Heights here run from the front face of a fly reel's frame. The spool must hold 47 cm³ of line, filled to no more than 33 mm radius, and 0.6 mm backing may not slip past its edges.

- Frame: bore radius 37.0 mm up to height 2.6, and 36.8 mm from 21.1 upward.
- Bush: 8.04 mm across, pressed in, heights 1.4–22.45. A fixed 9.6 mm collar begins at 22.5.
- Brake wheel: 14 mm bore, heights 22.1–24.7, pressed on.
- Fixed brake parts: down to height 20.9 out to radius 35, and to 22.5 beyond.
- Handle pin: 3.52 mm shank at radius 25.5, shoulder at height 1.4. It carries 52 N, up to 15 mm out.
- Latch cover: 27.6 mm across, seated at height 1.4. Two M2 screws, 7 mm either side of the axis, go in 3.8 mm.

Line pull reaches 40 N. Keep it light and let the line dry. 1,200 a year.

Capacity and stiffness pull against low mass. I turn arbor and flanges from one bar of 6061-T6, so no joint carries the winding torque, and anodise it. An 18 mm arbor with 16 to 17 mm between the flanges holds about 52 cm³.

The edges have a radius of 36.6 mm and run wholly inside the frame's bores, with gaps of 0.4 and 0.2 mm. The back flange is dished to height 20.5 to clear the brake parts, then flares out to reach the rear bore.

The front flange is 2 mm thick at the arbor and about 1 mm just inside its beaded edge. Four rows of holes drain both flanges and save about 10 g, but the front flange stays solid round the handle, where it bends most. I estimate 170 MPa with the load at the handle's end, still to be tested.

The pin's hole is countersunk on the line side, so its end can be peened flush. A shoulder and knurled hub take the wheel, and a 10.5 mm well clears the collar.

The part in FreeCAD (millimetres):

```python
"""Spool."""

import FreeCAD as App
import Part
from FreeCAD import Vector
from math import cos, dist, radians, sin, tan

RING_H = 3.3
RIM_Z = 21.3
WINDOW_Z = (RIM_Z + RING_H) / 2
DRILL_POINT = 118
TIGHT = 0.04
LEAD_IN = 0.3
SPOOL_R, FLANGE_T, FRONT_Z = 36.6, 1, 1.4
ARBOR_R, ARBOR_FILLET, FRONT_ROOT_T, BACK_ROOT_T, BEAD_W, BEAD_H = 9, 3, 2, 1.4, 0.8, 0.6
BACK_Z, FLARE_AT, DISH_FILLET = 20.5, 35.4, 1.5  # the back flange is dished to clear the check
VENTS, VENT_ROWS = 20, [(32, 5.5, 9), (25.5, 6, 0), (19.5, 4.3, 9), (15.5, 3.2, 0)]  # radius, drill, start angle
BUSH_D, HUB_D, HUB_Z, SHOULDER_D, WELL_D, WELL_Z = 8, 14, 24.7, 17, 10.5, 22.1
LIP_Z = RIM_Z + BEAD_W
KNOB_AT = VENT_ROWS[1][0]
KNOB_LAND = 12
PIN_D = 3.5
PIN_SINK_D = 4.4
PIN_Z = FRONT_Z + FRONT_ROOT_T - (FRONT_ROOT_T - FLANGE_T) * (KNOB_AT - ARBOR_R) / (SPOOL_R - ARBOR_R)
PIVOT_AT = 7
COVER_SCREWS = [(0, PIVOT_AT), (0, -PIVOT_AT)]
M2 = 2
M2_PITCH = 0.4
TAP_DEPTH = 4.6
TAP_DRILL_DEPTH = 5.8


def polar(radius, angle):
    return radius * cos(radians(angle)), radius * sin(radians(angle))


def rods(centres, d, z0, z1):
    """Cylinders from z0 to z1."""
    return [Part.makeCylinder(d / 2, z1 - z0, Vector(x, y, z0)) for x, y in centres]


def outline(points):
    """Closed polygon in XZ."""
    return Part.makePolygon([Vector(x, 0, z) for x, z in points + points[:1]])


def corner_arc(before, corner, after, radius):
    """Arc that rounds a corner, tangent to both its sides."""
    u = (before - corner).normalize()
    v = (after - corner).normalize()
    half = u.getAngle(v) / 2
    inward = (u + v).normalize()
    reach = radius / tan(half)
    middle = corner + inward * (radius / sin(half) - radius)
    return Part.Arc(corner + u * reach, middle, corner + v * reach)


def rounded_outline(points, radius):
    """Closed polygon in XZ, with its first and last corners rounded."""
    p = [Vector(x, 0, z) for x, z in points]
    first = corner_arc(p[-1], p[0], p[1], radius)
    last = corner_arc(p[-2], p[-1], p[0], radius)
    sides = Part.makePolygon([first.EndPoint] + p[1:-1] + [last.StartPoint])
    closing = Part.LineSegment(last.EndPoint, first.StartPoint)
    return Part.Wire([first.toShape()] + sides.Edges + [last.toShape(), closing.toShape()])


def turned(wire):
    """A section in XZ, revolved about the spool's axis."""
    return Part.Face(wire).revolve(Vector(0, 0, 0), Vector(0, 0, 1), 360)


def line_room():
    """Section of the room between the tapered flanges."""
    return rounded_outline([
        (ARBOR_R, FRONT_Z + FRONT_ROOT_T), (SPOOL_R, FRONT_Z + FLANGE_T), (SPOOL_R, RIM_Z),
        (FLARE_AT, BACK_Z - FLANGE_T), (ARBOR_R, BACK_Z - BACK_ROOT_T),
    ], ARBOR_FILLET)


def vents(row, front=False):
    """Centres of a row of holes; the front flange stays solid round the knob."""
    radius, _, start = row
    centres = [polar(radius, start + 360 * k / VENTS) for k in range(VENTS)]
    return [centre for centre in centres if not front or dist(centre, (0, KNOB_AT)) > KNOB_LAND]


def make_spool_blank():
    """The front flange runs inside the cage's ring; the back flange flares, so that its whole edge runs inside the rim."""
    bead, hub = SPOOL_R - BEAD_W, (HUB_D + TIGHT) / 2  # the hub is knurled under the wheel
    blank = turned(outline([
        (BUSH_D / 2, FRONT_Z + LEAD_IN), (BUSH_D / 2 + LEAD_IN, FRONT_Z),
        (bead - BEAD_H, FRONT_Z), (bead, FRONT_Z - BEAD_H), (SPOOL_R, FRONT_Z - BEAD_H),
        (SPOOL_R, LIP_Z), (hub, LIP_Z), (hub, HUB_Z - LEAD_IN), (hub - LEAD_IN, HUB_Z),
        (WELL_D / 2, HUB_Z), (WELL_D / 2, WELL_Z), (BUSH_D / 2, WELL_Z),
    ]))
    return blank.cut(turned(line_room()))


spool = make_spool_blank()

# dish
dish = rounded_outline([
    (SHOULDER_D / 2, BACK_Z), (SHOULDER_D / 2, HUB_Z),
    (SPOOL_R - BEAD_W, HUB_Z), (SPOOL_R - BEAD_W, BACK_Z),
], DISH_FILLET)
spool = spool.cut(turned(dish))

for row in VENT_ROWS:
    spool = spool.cut(rods(vents(row), row[1], WINDOW_Z, HUB_Z))
    spool = spool.cut(rods(vents(row, front=True), row[1], 0, WINDOW_Z))

# countersunk pin hole, with the sloping flange spotfaced above it
pin_hole = turned(outline([
    (0, PIN_Z - FRONT_ROOT_T), (PIN_D / 2, PIN_Z - FRONT_ROOT_T),
    (PIN_D / 2, PIN_Z - (PIN_SINK_D - PIN_D) / 2), (PIN_SINK_D / 2, PIN_Z),
    (PIN_SINK_D / 2, PIN_Z + FRONT_ROOT_T), (0, PIN_Z + FRONT_ROOT_T),
]))
spool = spool.cut(pin_hole.translated(Vector(0, KNOB_AT, 0)))

# tapped blind hole with the drill's point
tap_drill = M2 - M2_PITCH
tapped = turned(outline([
    (0, FRONT_Z), (M2 / 2, FRONT_Z), (M2 / 2, FRONT_Z + TAP_DEPTH), (tap_drill / 2, FRONT_Z + TAP_DEPTH),
    (tap_drill / 2, FRONT_Z + TAP_DRILL_DEPTH),
    (0, FRONT_Z + TAP_DRILL_DEPTH + tap_drill / 2 / tan(radians(DRILL_POINT / 2))),
]))
for x, y in COVER_SCREWS:
    spool = spool.cut(tapped.translated(Vector(x, y, 0)))

result = spool.removeSplitter()
Part.show(result)
```
